This cover closes the service opening in the side of a robot's wrist, behind which a motor's wires are tied and plugged.
- Housing: a round barrel about 135 mm across, ending in a flat machined face with an opening of about 105 mm. Four M4 threads, 10 mm deep, on a 119 mm circle.
- Seal: a foam ring 2 mm thick, 105 mm inside and 133 mm outside, lies on the face. It needs a gap of 1.4 mm, and has holes of 7.2 mm round the screws.
- Wires stand up to 7 mm out of the opening, within 35 mm of its centre.
- The wrist is the fast end of the arm, so mass counts. Knocks, dust and weld spatter from outside.
- Painted in the robot's colour. 100 a year.

Low mass and a domed shape point to plastic, and 100 a year is too few for a mould, so I print it in PA12 powder, then fill and paint it.

The cap is 134 mm across, just inside the barrel's edge, and 14 mm high. Its 3 mm wall leaves 11 mm of depth over the middle for wires that need 7. The gentle dome and rounded edge let knocks glance off.

The rim is solid from 105 mm outward, so the whole foam ring is backed. Its underside is cut back by 1.4 mm except for a 7 mm land round each screw. The lands touch the metal and fix the foam's squeeze at 30 %, as long as the screws are tightened gently. Round its 4.5 mm hole each land has only 22.6 mm² of nylon. At 0.4 N m a screw pulls with about 500 N and presses it with 22 MPa, half of what PA12 yields at; the usual 3 N m for M4 would make that 166 MPa and crush it. So the screws get 0.4 N m, and thread lock to keep them there.

The screw heads sit in 8 mm counterbores with 4 mm of nylon below them, so nothing stands out of the dome.

The part in FreeCAD (millimetres):

```python
"""Wrist cap."""

import math

import FreeCAD as App
import Part
from FreeCAD import Vector

CLEARANCE = {3: 3.4, 4: 4.5, 5: 5.5, 6: 6.6, 8: 9, 10: 11, 12: 13.5, 16: 18}
CAP_HEAD = {3: (5.5, 2.5), 4: (7, 3), 5: (8.5, 4), 6: (10, 5), 8: (13, 6), 10: (16, 8), 12: (18, 10), 16: (24, 14)}  # ISO 4762: head, key
FOAM_GAP = 1.4
LAND = 7


def polar(r, angle):
    return r * math.cos(math.radians(angle)), r * math.sin(math.radians(angle))


def ring(pcd, count, start=0):
    return [polar(pcd / 2, start + 360 * k / count) for k in range(count)]


CAP_RIM = 7  # a cap's seat runs so far to each side of its screws
CAP_SEAT = 4  # what is left of a cover under its screws
WRIST_CAP = 14
COVER_WALL = 3
WRIST_R = 68


def profile(outline):
    """A face in XZ through corners (r, z) or (r, z, radius), rounded as they say."""
    points = [Vector(corner[0], 0, corner[1]) for corner in outline]
    ends = []
    arcs = []
    for i, corner in enumerate(outline):
        point = points[i]
        if len(corner) == 2:
            ends.append((point, point))
            arcs.append(None)
            continue
        radius = corner[2]
        before = (points[i - 1] - point).normalize()
        after = (points[(i + 1) % len(points)] - point).normalize()
        half = before.getAngle(after) / 2
        start = point + before * (radius / math.tan(half))
        end = point + after * (radius / math.tan(half))
        middle = point + (before + after).normalize() * (radius / math.sin(half) - radius)
        ends.append((start, end))
        arcs.append(Part.Arc(start, middle, end).toShape())

    edges = []
    for i, arc in enumerate(arcs):
        if arc:
            edges.append(arc)
        edges.append(Part.LineSegment(ends[i][1], ends[(i + 1) % len(ends)][0]).toShape())
    return Part.Face(Part.Wire(edges))


def spin(outline):
    """Revolves a half section (r, z) about Z."""
    return profile(outline).revolve(Vector(0, 0, 0), Vector(0, 0, 1), 360)


def gasket_room(radius, spots):
    """A gasket's room on the underside of a cover, with a land left round each screw."""
    lands = [Part.makeCylinder(LAND / 2, FOAM_GAP, Vector(x, y, 0)) for x, y in spots]
    return Part.makeCylinder(radius, FOAM_GAP).cut(lands)


def screw_holes(spots, m, depth, sunk):
    """Counterbored clearance holes that end at z = 0."""
    holes = []
    for x, y in spots:
        holes.append(Part.makeCylinder(CLEARANCE[m] / 2, depth, Vector(x, y, 0)))
        holes.append(Part.makeCylinder(math.floor(CAP_HEAD[m][0] + 1) / 2, sunk, Vector(x, y, depth - sunk)))
    return holes


r = WRIST_R - 1
high = WRIST_CAP
spots = ring(119, 4, 45)

rim = math.hypot(*spots[0]) - CAP_RIM
cap = spin([(rim, 0), (r, 0), (r, high - 3, high - 7), (r / 2, high, 100), (0, high), (0, high - COVER_WALL), (r / 2, high - COVER_WALL), (rim, high - 3 - COVER_WALL, 3)])
cap = cap.cut(gasket_room(r + 1, spots))
cap = cap.cut(screw_holes(spots, 4, high, high - CAP_SEAT))

result = cap.removeSplitter()
Part.show(result)
```
